At the end of a robot's forearm, this fork holds a wrist body 73 mm wide and 82 mm in diameter that bends ±135°. From the wrist axis and the middle plane, the forearm tube's face lies 255 mm back (Ø60 spigot 3 mm long, six M5 on Ø40, Ø4 dowel at radius 36), bearing housings of Ø70 enter from both sides against faces 50 mm out with four M4 on 76 × 31, and two motors, 40 mm square and 102 long, lie across at 197.5 and 117.5 back, each on a plate with four M4 on 20 × 54. Covers close both sides at 62 mm with eight M5 each, and four leads with 10 × 12 mm plugs and an earth wire arrive through the tube. The right-hand housing brings the bend reducer, and a Ø4 dowel 39.5 back sets it. The leads' connectors sit on a clip on the left (two M4, 54 apart, 183 back), and the earth wire's lug on the right (M4, 229 back and 26.5 below the middle). A zero tag (two M3, 11 apart) lies on top of the left cheek, over the wrist axis, 44 up and 43 out. Loads are 98 N m of twist, 51 N m of bending torque and a 6 kg tool centred 210 mm ahead; 400 a year.

The fork is carried at the far end of the arm, so it is aluminium, and its rooms and windows make it a cored sand casting in A356. Both motors are longer than the fork's inside is wide. A window of 141 × 44 mm through each cheek lets them in, and each motor's tail then lies in the opposite window. Rails 9 mm thick above and below carry the motor plates.

The cheeks stand 76 mm apart, leaving 1.5 mm on each side of the wrist body. The Ø70 seats go through both cheeks and are bored in one pass, because the wrist turns on both and any error between them would bind it.

Behind the wrist the gap ends in a blunt wedge whose sides slope back. A flat end wall there would be in the way of the wrist's nose at ±135°. Belt rooms 12 mm deep are milled into both sides, down to the 50 mm faces, and the rims round them take the cover screws.

The Ø60 seat for the tube is 3.3 mm deep, 0.3 mm more than the spigot is long. In a seat of 3 mm the spigot could bottom before the faces round it meet.

The model, in CadQuery:

```python
"""Fork. x runs forward along the forearm, y to the left and z up. The wrist axis lies at x = 680, and the middle plane is y = 0."""

import math
import cadquery as cq


def oblong(u0, u1, v0, v1, r):
    """The corner circles of a rounded rectangle."""
    return [(u0 + r, v0 + r, r), (u1 - r, v0 + r, r), (u1 - r, v1 - r, r), (u0 + r, v1 - r, r)]


def panel(wide, high, r):
    return oblong(-wide / 2, wide / 2, -high / 2, high / 2, r)


FOREARM = 680
DRAFT = 1.5
CHEEK_DRAFT = 1.1
STOCK = 3
LEAD = 0.5
PITCH = {3: 0.5, 4: 0.7, 5: 0.8, 6: 1, 8: 1.25, 10: 1.5, 12: 1.75, 14: 2}
TAP_DRILL = {3: 2.5, 4: 3.3, 5: 4.2, 6: 5, 8: 6.8, 10: 8.5, 12: 10.2, 14: 12}
WAVE_D = 70
TAG_PITCH = 11
CABLE_WAY = 28
NECK_X = 425
NECK_PILOT = 60
NECK_SEAT = 3.3  # deeper than the tube's 3 mm spigot, so that the faces round it meet first
COLLAR_D = 88
COLLAR_ROOT = 455
FORK_DOWEL = (36, 0)
FORK_Y = 62
CHEEK_Y = 38
BELT_FLOOR = 50
CHEEK = [(445, -20, 12), (450, -37, 8), (702, -33, 12), (722, -12, 16), (722, 12, 16), (702, 33, 12), (450, 37, 8), (445, 20, 12)]
COVER_SCREWS = [(x, side * z) for x, z in ((451, 39), (535, 39), (619, 39), (703, 38)) for side in (1, -1)]
MOTOR_ROOM_Y, FORK_WINDOW, RAIL_PITCH, FORK_EARTH = 41, oblong(448, 589, -22, 22, 7), 54, (451, -26.5)
MOTOR_ROOM = [(452, -32, 6), (566, -32, 6), (598, -6, 6), (598, 6, 6), (566, 32, 6), (452, 32, 6)]
LEAD_CLIP_SCREWS = [(497, RAIL_PITCH / 2), (497, -RAIL_PITCH / 2)]
HTD_PITCH = 5
PULLEY_TEETH = 28
BEND_BELT = 535
TWIST_BELT = 375
BEND_MOTOR, TWIST_MOTOR = (FOREARM - (belt - PULLEY_TEETH * HTD_PITCH) / 2 for belt in (BEND_BELT, TWIST_BELT))
EAR_DOWEL = -39.5
EAR_PLATE = [(38, -15.5, 5.5), (38, 15.5, 5.5), (0, 0, 36.5), (-38, 15.5, 5.5), (-38, -15.5, 5.5), (0, 0, 36.5)]
FORK_TAG_Z = 44
FORK_GAP = [(608, 0, -10), (574, -54, 3), (760, -54, 3), (760, 54, 3), (574, 54, 3)]


def outline(plane, circles, grow=0.0):
    """The line that a string takes anticlockwise round circles (u, v, r); a negative r is a hollow corner."""
    rounds = [(u, v, r + grow) for u, v, r in circles]
    turns = [math.atan2(b[1] - a[1], b[0] - a[0]) - math.acos((a[2] - b[2]) / math.hypot(b[0] - a[0], b[1] - a[1]))
             for a, b in zip(rounds, rounds[1:] + rounds[:1])]

    def on(k, t):
        u, v, r = rounds[k]
        return u + r * math.cos(t), v + r * math.sin(t)

    line = plane.moveTo(*on(0, turns[-1]))
    for k, (_, _, r) in enumerate(rounds):
        sweep = (turns[k] - turns[k - 1]) % math.copysign(math.tau, r)
        line = line.threePointArc(on(k, turns[k] - sweep / 2), on(k, turns[k]))
        line = line.lineTo(*on((k + 1) % len(rounds), turns[k]))
    return line.close()


def turned(spots, profile):
    """A closed profile of (diameter, depth), revolved about the workplane's normal at each spot."""
    tool = (
        cq.Workplane("XZ")
        .polyline([(d / 2, depth) for d, depth in profile])
        .close()
        .revolve(360, (0, 0, 0), (0, 1, 0))
        .val()
    )
    return spots.eachpoint(lambda at: tool.moved(at), True)


def bore(spots, d, depth):
    """A bore with a chamfered mouth."""
    return turned(spots, [(0, 0), (d + 2 * LEAD, 0), (d, LEAD), (d, depth), (0, depth)])


def blind(spots, d, depth, drill, deep, point=140):
    """Holes that are finished to d and depth, in a deeper drilled hole."""
    tip = deep + drill / 2 / math.tan(math.radians(point / 2))
    return turned(spots, [(0, 0), (d, 0), (d, depth), (drill, depth), (drill, deep), (0, tip)])


def tapped(spots, d, depth):
    return blind(spots, d, depth, TAP_DRILL[d], depth + 3 * PITCH[d])


def reamed(spots, d, depth):
    return blind(spots, d, depth, d - 0.2, depth + 1.5)  # drilled past a reamer


def side(y, x=0):
    """The workplane at a level of y; its coordinates are (x, z) and its normal is -y."""
    return cq.Workplane("XZ", origin=(x, y, 0))


# Cheeks, and the collar toward the neck
cheek_grow = (FORK_Y + STOCK) * math.tan(math.radians(CHEEK_DRAFT))
collar_grow = (COLLAR_ROOT - NECK_X + STOCK) * math.tan(math.radians(DRAFT))
collar = outline(
    cq.Workplane("ZY", origin=(COLLAR_ROOT, 0, 0)), panel(COLLAR_D - 2, COLLAR_D, 26), collar_grow
).extrude(COLLAR_ROOT - NECK_X, taper=DRAFT)
fork = (
    outline(side(0), CHEEK, cheek_grow)
    .extrude(FORK_Y, taper=CHEEK_DRAFT)
    .mirror("XZ", union=True)
    .union(collar)
    .edges(cq.selectors.BoxSelector((426, -46, -45), (449, 46, 45), boundingbox=True))
    .fillet(4)
)

# The gap between the cheeks, and the motors' room with a window to each side and the cable way to the neck
room = outline(side(MOTOR_ROOM_Y), MOTOR_ROOM).extrude(2 * MOTOR_ROOM_Y).faces("|Y").edges().fillet(4)
fork = (
    fork.cut(room)
    .cut(outline(side(BELT_FLOOR), FORK_WINDOW).extrude(2 * BELT_FLOOR))
    .cut(cq.Workplane("YZ", origin=(NECK_X - 20, 0, 0)).circle(CABLE_WAY / 2).extrude(50))
    .cut(outline(side(CHEEK_Y), FORK_GAP).extrude(2 * CHEEK_Y))
)

# Belt room, seats and holes that both cheeks have
cheek = (
    outline(side(FORK_Y), oblong(443, FOREARM, -33, 33, 11))
    .extrude(FORK_Y - BELT_FLOOR)
    .union(outline(side(FORK_Y, FOREARM), EAR_PLATE, 1).extrude(FORK_Y - BELT_FLOOR))
    .union(bore(side(BELT_FLOOR, FOREARM), WAVE_D, BELT_FLOOR - CHEEK_Y))
    .union(side(BELT_FLOOR, FOREARM).rarray(76, 31, 2, 2).circle(2).extrude(BELT_FLOOR - CHEEK_Y))
    .union(tapped(side(FORK_Y).pushPoints(COVER_SCREWS), 5, 10))
)
fork = fork.cut(cheek).cut(cheek.mirror("XZ"))

# Motor plates, lead clip, earth and ear dowel
wall = BELT_FLOOR - MOTOR_ROOM_Y
fork = (
    fork.cut(side(BELT_FLOOR, TWIST_MOTOR).rarray(20, RAIL_PITCH, 2, 2).circle(2).extrude(wall))
    .cut(side(-BELT_FLOOR, BEND_MOTOR).rarray(20, RAIL_PITCH, 2, 2).circle(2).extrude(-wall))
    .cut(side(BELT_FLOOR).pushPoints(LEAD_CLIP_SCREWS).circle(2).extrude(wall))
    .cut(side(-BELT_FLOOR).pushPoints([FORK_EARTH]).circle(2).extrude(-wall))
    .cut(reamed(cq.Workplane("ZX", origin=(FOREARM + EAR_DOWEL, -BELT_FLOOR, 0)), 4, 6))
)

# Neck seat
neck = cq.Workplane("YZ", origin=(NECK_X, 0, 0))
fork = (
    fork.cut(bore(neck, NECK_PILOT, NECK_SEAT))
    .cut(tapped(neck.workplane(offset=NECK_SEAT).polarArray(20, 30, 360, 6), 5, 12))
    .cut(reamed(neck.pushPoints([FORK_DOWEL]), 4, 6))
)

# Zero tag
tag_seat = outline(cq.Workplane("XY", origin=(FOREARM, CHEEK_Y + 1, FORK_TAG_Z)), panel(26, 18, 4)).extrude(3)
tag = cq.Workplane(cq.Plane(origin=(FOREARM, CHEEK_Y + 5, FORK_TAG_Z), xDir=(1, 0, 0), normal=(0, 0, -1)))
fork = fork.cut(tag_seat).cut(tapped(tag.pushPoints([(-TAG_PITCH / 2, 0), (TAG_PITCH / 2, 0)]), 3, 5))

result = fork
```
